We need a rear cover for a palm-sized combat robot. It carries the switch and lamp and keeps board and cell in place. Millimetres from the axle's middle: x rearward, y across, z up.

- Opening: 60×16, rim at x 11.5. At both ends, 45° ramps start at x 10.8 on roof and floor. The upper one runs down to x 6.45, z 3.65; the lower one stops at z -6.4.
- Servo screws, M2, lie along y at x 8.6, z 0, tips at y ±24.5. Their nuts' seats fill y ±28.4 to ±30; the nuts reach x 10.6. Add no other screws into the hull.
- Slide switch at y -14: body 10.6×5.7, M2 screws and nuts 15 apart.
- Lamp at y 21: 5 diameter, flange 5.8×1.
- Board edge: x 1.5, z -2.5 to -1.5, free at y 14.
- Cell head: x 3.1, z 4.3, free at y -1.5; 3 mm foam squeezed to 2.1.

Knocks of 20 N hit lamp and switch. It must fit one way up only. 60 a year.

Nearly every feature faces inward, so the lid prints in PLA on its flat outer face, without supports. The round holes are drilled to size.

The plate is 59.6 × 15.6 × 2 mm, with 0.2 mm of play a side. Bevels of 0.6 mm on its long edges rest on the hull's ramps, which take inward knocks.

Two lugs reach forward to x 6.4, and the servo screws' tips enter them by 3.4 mm. Backing the screws off 3.5 mm frees the lid. The lugs stop 0.5 mm short of the nuts' seats, and shallow reliefs clear the nuts themselves. Their feet go down to z -6, so an upside-down lid meets the long upper ramp and stays out.

A finger ends 0.2 mm behind the board. A post ends at x 5.2, which squeezes the foam by 0.9 mm. Hexagon seats 0.4 mm deep stop the switch's nuts from turning, and a counterbore takes the lamp's flange. It opens inward, so the lamp is glued in, or a knock would push it into the hull: 20 N on the flange's 18 mm² rim is 1.1 MPa, which epoxy bears. A notch at one end takes a fingernail.

CAD program (CadQuery, mm):

```python
"""Lid."""

import math

import cadquery as cq

BODY_W = 64
BODY_T = 20
WALL = 2
CHEEK_Y = 24.2  # inner face of the servo seats and of the lid's lugs, 0.3 past the screws' tips
SHELF_Z = 1.3
POCKET_FRONT = 24.9
SLIDE_GAP = 0.2  # play a side between a print and what slides into it
LEAD_IN = 0.4
CLEAR_D = 2.3
NUT_FLATS = 4
NUT_GAP = 0.05  # a push fit a side in the hexagon seats, so that the nuts' corners catch
LID_IN, LID_T = 10, 2  # inner face behind the axle, thickness
LID_BEVEL = 0.6  # lead-in, and seat on the body's ramps
LUG_OUT, LUG_FRONT, LUG_TOP, LUG_FOOT = 27.9, 6.4, 2.5, -6  # lugs that the rear ear screws pin, 0.5 clear of the nuts' seats
NUT_RELIEF = (1.8, 3.6, 0.9)  # width, height and depth at each end, for those nuts
FINGER_Y, FINGER_W, FINGER_T = 14, 3, 2  # keeps the board in its grooves, beside the servo's plug
POST_Y, POST_W, POST_T = -1.5, 5, 4  # carries the foam that keeps the cell in its pocket
PRY_W, PRY_H, PRY_Z = 1.8, 3.5, 4.3  # notch for a fingernail
DIMPLE_D, DIMPLE_DEPTH, DIMPLE_AT = 2, 0.6, (27, 3.5)
NUT_SINK = 0.4  # hexagon seats of the switch's nuts
SWITCH_Y, LED_Y = -14, 21
SWITCH_HOLE_D, LED_HOLE_D = 2.2, 5.2  # drilled
SERVO_L = 22.8
SERVO_HOLES = 27.8
SERVO_AXIS = 6.1
SWITCH_L = 10.6
SWITCH_W = 5.7
SWITCH_HOLES = 15
LED_FLANGE_D = 5.8
LED_FLANGE_T = 1
CELL_T = 6
CELL_L = 28
TAPE_T, TAPE_SQUEEZE = 3, 0.9  # foam at the cell's head
BOARD_T = 1
BOARD_REAR, BOARD_Z = 1.5, -2.5
BAY_W, BAY_T = BODY_W - 2 * WALL, BODY_T - 2 * WALL
LID_W, LID_H, LID_OUT = BAY_W - 2 * SLIDE_GAP, BAY_T - 2 * SLIDE_GAP, LID_IN + LID_T
SERVO_MID = SERVO_AXIS - SERVO_L / 2
EAR_REAR_X = SERVO_MID + SERVO_HOLES / 2
BOARD_TOP = BOARD_Z + BOARD_T
CELL_REAR, CELL_Z = CELL_L - POCKET_FRONT, SHELF_Z + CELL_T / 2
POST_FRONT = CELL_REAR + TAPE_T - TAPE_SQUEEZE
SWITCH_SCREWS_Y = [SWITCH_Y + side * SWITCH_HOLES / 2 for side in (-1, 1)]

inner = cq.Workplane("YZ", origin=(LID_IN, 0, 0))
lid = inner.rect(LID_W, LID_H).extrude(LID_T).faces("<X").edges("|Y").chamfer(LID_BEVEL)

# the tips of the servos' rear screws pin these lugs; their long feet let the lid in one way up only
lugs = (
    inner.center(0, (LUG_TOP + LUG_FOOT) / 2)
    .rarray(CHEEK_Y + LUG_OUT, 1, 2, 1)
    .rect(LUG_OUT - CHEEK_Y, LUG_TOP - LUG_FOOT)
    .extrude(LUG_FRONT - LID_IN)
)
lid = lid.union(lugs).faces("<X").edges("|Y").chamfer(LEAD_IN)
lid = lid.cut(
    cq.Workplane("XZ").center(EAR_REAR_X, 0).circle(CLEAR_D / 2).extrude(BAY_W / 2, both=True)
)
lid = lid.cut(
    inner.rarray(LID_W - NUT_RELIEF[0], 1, 2, 1).rect(*NUT_RELIEF[:2]).extrude(NUT_RELIEF[2])
)

# a finger behind the board's edge and a post behind the cell's head
lid = lid.union(
    inner.center(FINGER_Y, BOARD_TOP - BOARD_T / 4)
    .rect(FINGER_W, FINGER_T)
    .extrude(BOARD_REAR + SLIDE_GAP - LID_IN)
)
lid = lid.union(
    inner.center(POST_Y, CELL_Z).rect(POST_W, POST_T).extrude(POST_FRONT - LID_IN)
)

# the switch's screw holes and cut-out, the LED's hole and the notch
lid = lid.cut(
    inner.pushPoints([(y, 0) for y in SWITCH_SCREWS_Y]).circle(SWITCH_HOLE_D / 2).extrude(LID_T)
)
lid = lid.cut(
    inner.center(SWITCH_Y, 0)
    .rect(SWITCH_L + 2 * SLIDE_GAP, SWITCH_W + 2 * SLIDE_GAP)
    .extrude(LID_T)
)
lid = lid.cut(inner.center(LED_Y, 0).circle(LED_HOLE_D / 2).extrude(LID_T))
lid = lid.cut(inner.center(-LID_W / 2, PRY_Z).rect(2 * PRY_W, PRY_H).extrude(LID_T))

# seats that keep the nuts from turning
nut_r = (NUT_FLATS / 2 + NUT_GAP) / math.cos(math.radians(30))
corners = [math.radians(angle) for angle in range(30, 390, 60)]
for y in SWITCH_SCREWS_Y:
    hexagon = [(y + nut_r * math.cos(a), nut_r * math.sin(a)) for a in corners]
    lid = lid.cut(inner.polyline(hexagon).close().extrude(NUT_SINK))

# seat of the LED's flange
lid = lid.cut(
    inner.center(LED_Y, 0).circle(LED_FLANGE_D / 2 + SLIDE_GAP).extrude(LED_FLANGE_T)
)
lid = lid.cut(
    cq.Workplane("YZ", origin=(LID_OUT, 0, 0))
    .center(*DIMPLE_AT)
    .circle(DIMPLE_D / 2)
    .extrude(-DIMPLE_DEPTH)
)

result = lid
```
